Please design the block that holds the X motor of a liquid handler and stops the arm at the left end of its travel. The datum is the point where the lead screw's axis leaves the motor's front face.

The motor is 42.3 mm square, with a pilot 22 mm across and 2 mm high, and four M3 threads on a 31 mm square. The block stands on a beam's shelf 43 mm below the axis. M4 screws come up through the shelf 6 mm to the right of the datum, 14 mm in front of and behind the axis, and reach 8 mm above it.

The arm's carriage must stop 12 mm to the right of the datum. Its nut and screw heads stand 6.5 mm out of its face, within 22 mm diameter round the lead screw. There is room for 30 mm to the front and rear of the axis and 60 mm above it.

If the arm jams, the screw pushes or pulls with up to 85 N. 400 a year.

The motor's face and the stopping plane lie 12 mm apart, so the block is a 12 mm plate standing on edge, milled from 6061. It is 44 mm wide and ends 22 mm above the axis, just covering the motor.

That thickness also has to keep it upright. 85 N acts 43 mm above the shelf, and the foot screws are 6 mm from either edge: 85 x 43 / 6 = 610 N, shared by two M4 screws. Their threads are 9 mm deep.

The bore has two steps. On the motor's side, 22.1 mm for a depth of 3 mm centres the pilot. From the other side it is 24 mm wide and 9 mm deep, and swallows the nut and its screw heads with 2.5 mm to spare. Otherwise the nut would hit first and take the blow in place of the carriage.

The motor's screws are counterbored 4 mm, so their 3 mm heads lie below the stop face.

The model, in CadQuery:

```python
"""Motor block. The brief's datum lies at (-210, 54, 0); X points right, Y to the rear and Z up."""

import cadquery as cq

PITCH = {3: 0.5, 4: 0.7, 5: 0.8, 6: 1, 6.35: 0.907, 12: 1.5}
CORE = {3: 2.5, 4: 3.3, 5: 4.2, 6: 5, 6.35: 5.5, 12: 10.5}
CLEARANCE = {3: 3.4, 4: 4.5, 5: 5.5}
COUNTERBORE = {3: 6.2, 4: 7.8}
WEB_T = 8
SHELF = -43
X_AXIS, X_MOTOR_AT, X_BLOCK_T = 54, -210, 12
X_MOTOR_PITCH = 31
PILOT = 22

# Motor block screws: M4 x 16, up through the beam's shelf, which is WEB_T thick
TAP_DEPTH = 16 - WEB_T + 1.5 * PITCH[4]

result = (
    cq.Workplane("XY", origin=(X_MOTOR_AT, X_AXIS - 22, SHELF))
    .box(X_BLOCK_T, 44, 22 - SHELF, centered=False)
    # Bore with the motor's pilot seat at its far end
    .faces(">X")
    .workplane(origin=(X_MOTOR_AT + X_BLOCK_T, X_AXIS, 0))
    .cboreHole(PILOT + 0.1, 24, X_BLOCK_T - 3)
    # X motor screws
    .rarray(X_MOTOR_PITCH, X_MOTOR_PITCH, 2, 2)
    .cboreHole(CLEARANCE[3], COUNTERBORE[3], 4)
    # Threads for the motor block screws
    .faces("<Z")
    .workplane(origin=(X_MOTOR_AT + X_BLOCK_T / 2, X_AXIS, SHELF))
    .pushPoints([(0, -14), (0, 14)])
    .cboreHole(CORE[4], 4, TAP_DEPTH, TAP_DEPTH + 2 * PITCH[4])
)
```
